The last gear of a 180° servo, which also drives the user's horn. z is up from its underside.
- Load: 0.74 N·m, plus 74 N sideways at z = 15.25.
- Bearings: 5 × 9 × 3 mm inside the gear at z = 0 to 3, on a fixed post; 6 × 10 × 3 mm from z = 7.9, removable upward.
- Driving pinion: 12 teeth, module 0.4, 20°, shift +0.3, thinned by 0.035 mm, 10.4 mm away, z = 1.75 to 5.65. Ratio 40:12, backlash 0.05 mm.
- A 14.1 mm wheel on the pinion's axis passes above z = 5.65.
- Horn: 25-tooth spline, 5.9 mm across, tip at z = 16.8; M3 screw.
- Sensor coupling: 4.6 mm hexagon, 1.5 mm long, pressed in from below against its 6.6 × 0.8 mm collar, above the lower bearing.
- Stop pin: 1.5 mm, pressed in at 6.2 mm radius.
- Outside rotary broaches close round a shaft and cut up to a shoulder.
- 100,000 a year.

Gear, shaft and spline are one piece of C360, so no joint has to carry the 0.74 N·m. It is turned from bar and hobbed; a ring-shaped rotary broach then cuts all 25 grooves of the spline in one stroke from the tip, and stops in the cone under the neck, short of the upper bearing's seat.

The 40 teeth are 3.5 mm wide. They carry 0.74 / 0.008 = 92.5 N, about 250 MPa at the root, which is the limit of this part. Tooth ends are chamfered by 0.3 mm.

The hub is 10.6 mm across. That leaves 0.8 mm round the bearing pocket and clears the stop pin by 0.15 mm. The pocket is 8.99 mm, a press fit. Above it an 8 mm relief takes the collar, then comes the hexagon, with a deeper pilot hole for the broach's chips.

The shaft is 6.4 mm where the wheel passes, then 5.995 mm, so the upper bearing slides off over the 5.9 mm spline. At the neck, beside the M3 hole, torsion is only about 29 MPa.

The part in build123d (millimetres):

```python
"""Output gear. Gear, shaft and spline in one; the origin lies on the underside of its hub."""

import math
from typing import NamedTuple
from build123d import *

class Teeth(NamedTuple):
    """An involute toothing."""
    module: float
    count: int
    shift: float
    thinning: float  # taken off each tooth for backlash
    pressure: float = 20

    @property
    def pitch_r(self):
        return self.module * self.count / 2

    @property
    def tip_r(self):
        return self.pitch_r + self.module * (1 + self.shift)

    @property
    def root_r(self):
        return self.pitch_r - self.module * (1.25 - self.shift)


OUTPUT_WHEEL = Teeth(0.4, 40, -0.3, 0.015)
OUTPUT_Z, OUTPUT_W = 27.4, 3.5
TOOTH_LEAD = 0.3
PRESS_BORE = 1.485  # grips the stop pin
SPLINE_TEETH, SPLINE_D, SPLINE_ROOT_D, SPLINE_ROOT_W, SPLINE_ANGLE = 25, 5.9, 5.3, 0.04, 90
SPLINE_TIP, SPLINE_L, SPLINE_CHAMFER = 42.5, 3.1, 0.35
NECK_W, NECK_D, NECK_CONE, RUN_OUT = 0.4, 5.25, 0.5, 0.35  # the grooves end as notches in the cone under the neck, short of the journal
HORN_THREAD, HORN_DEPTH, HORN_DRILL, HORN_DRILL_DEPTH, HORN_SINK = 3, 5, 2.5, 7, 3.4
SHAFT_D = 6.4
UPPER_BEARING_Z = 33.6
LOWER_BEARING, LOWER_BEARING_Z = (5, 9, 3), 25.7  # MR95ZZ, 169 N static for 130 N at most
POCKET_D, JOURNAL_D = 8.99, 5.995  # the lower bearing is pressed in; the upper one slides on, so that the wheel under it comes out
OUTPUT_HUB_D, RING_RELIEF_D, RING_RELIEF = 10.6, 8, 1.1
KEY_AF, KEY_DEPTH, KEY_MOUTH = 4.6, 1.9, 5.5  # hexagon socket of the potentiometer coupling
KEY_PILOT, KEY_PILOT_DEPTH = 4.7, 2.8  # the broach's chips stay beyond the coupling
STOP_R = 6.2
KEY_FLOOR = LOWER_BEARING[2] + RING_RELIEF


def level(z):
    return Plane.XY.offset(z)


def tooth_gaps(teeth, z):
    """All gaps of a toothing at height z, a tooth on +X."""
    pressure = math.radians(teeth.pressure)
    base_r = teeth.pitch_r * math.cos(pressure)
    involute = lambda angle: math.tan(angle) - angle
    thickness = teeth.module * (math.pi / 2 + 2 * teeth.shift * math.tan(pressure)) - teeth.thinning

    def flank(r, side):
        half_tooth = thickness / (2 * teeth.pitch_r) + involute(pressure) - involute(math.acos(min(base_r / r, 1)))
        half_gap = math.pi / teeth.count - half_tooth
        return r * math.cos(half_gap), side * r * math.sin(half_gap)

    low, high = teeth.root_r + 0.15 * teeth.module, teeth.tip_r + 0.15 * teeth.module
    radii = [low + (high - low) * k / 4 for k in range(5)]
    with BuildSketch() as gap:
        with BuildLine():
            for side in (-1, 1):
                Spline([flank(r, side) for r in radii])
            ThreePointArc(flank(low, -1), (teeth.root_r, 0), flank(low, 1))
            ThreePointArc(flank(high, -1), (high + teeth.module / 2, 0), flank(high, 1))
        make_face()
    with BuildSketch(level(z)) as gaps:
        with PolarLocations(0, teeth.count, 180 / teeth.count):
            add(gap.sketch)
    return gaps.sketch


def half_section(*points):
    """A turned outline as (radius, height) points, ready to revolve about Z."""
    with BuildSketch(Plane.XZ) as section:
        Polygon(*points, align=None)
    return section.sketch


def spline_grooves(z):
    """The V grooves of the spline at height z, a tooth on +X."""
    root, out = SPLINE_ROOT_D / 2, JOURNAL_D / 2
    mouth = SPLINE_ROOT_W / 2 + (out - root) * math.tan(math.radians(SPLINE_ANGLE / 2))
    with BuildSketch(level(z)) as grooves:
        with PolarLocations(0, SPLINE_TEETH, 180 / SPLINE_TEETH):
            Polygon((root, SPLINE_ROOT_W / 2), (root, -SPLINE_ROOT_W / 2), (out, -mouth), (out, mouth), align=None)
    return grooves.sketch


r, hub, journal, spline = OUTPUT_WHEEL.tip_r, OUTPUT_HUB_D / 2, JOURNAL_D / 2, SPLINE_D / 2
under, seat, tip = (z - LOWER_BEARING_Z for z in (OUTPUT_Z, UPPER_BEARING_Z, SPLINE_TIP))
face, neck = under + OUTPUT_W, tip - SPLINE_L - NECK_W
pocket, depth = POCKET_D / 2, LOWER_BEARING[2]
with BuildPart() as gear:
    revolve(half_section((0, 0), (hub - 0.2, 0), (hub, 0.2), (hub, under),
                         (r - TOOTH_LEAD, under), (r, under + TOOTH_LEAD), (r, face - TOOTH_LEAD), (r - TOOTH_LEAD, face),
                         (SHAFT_D / 2, face), (SHAFT_D / 2, seat), (journal, seat), (journal, neck - NECK_CONE), (NECK_D / 2, neck), (NECK_D / 2, neck + NECK_W),
                         (spline, neck + NECK_W), (spline, tip - SPLINE_CHAMFER), (spline - SPLINE_CHAMFER, tip), (0, tip)), Axis.Z)
    extrude(tooth_gaps(OUTPUT_WHEEL, under), OUTPUT_W, mode=Mode.SUBTRACT)
    extrude(spline_grooves(tip), neck - RUN_OUT - tip, mode=Mode.SUBTRACT)
    # hole for the horn screw
    point = HORN_DRILL / 2 / math.tan(math.radians(70))
    revolve(half_section((0, tip), (HORN_SINK / 2, tip), (HORN_THREAD / 2, tip - (HORN_SINK - HORN_THREAD) / 2), (HORN_THREAD / 2, tip - HORN_DEPTH),
                         (HORN_DRILL / 2, tip - HORN_DEPTH), (HORN_DRILL / 2, tip - HORN_DRILL_DEPTH), (0, tip - HORN_DRILL_DEPTH - point)), Axis.Z, mode=Mode.SUBTRACT)
    # pocket of the lower bearing, and that of the potentiometer coupling with its chip room
    point, sink = KEY_PILOT / 2 / math.tan(math.radians(70)), (KEY_MOUTH - KEY_PILOT) / 2
    revolve(half_section((0, 0), (pocket + 0.2, 0), (pocket, 0.2), (pocket, depth), (RING_RELIEF_D / 2, depth), (RING_RELIEF_D / 2, KEY_FLOOR), (KEY_MOUTH / 2, KEY_FLOOR),
                         (KEY_PILOT / 2, KEY_FLOOR + sink), (KEY_PILOT / 2, KEY_FLOOR + KEY_PILOT_DEPTH), (0, KEY_FLOOR + KEY_PILOT_DEPTH + point)), Axis.Z, mode=Mode.SUBTRACT)
    with BuildSketch(level(KEY_FLOOR)):
        RegularPolygon(KEY_AF / 2, 6, major_radius=False)
    extrude(amount=KEY_DEPTH, mode=Mode.SUBTRACT)
    with Locations((-STOP_R, 0, face)):
        CounterSinkHole(PRESS_BORE / 2, PRESS_BORE / 2 + 0.15, OUTPUT_W, 90)

result = gear.part
```
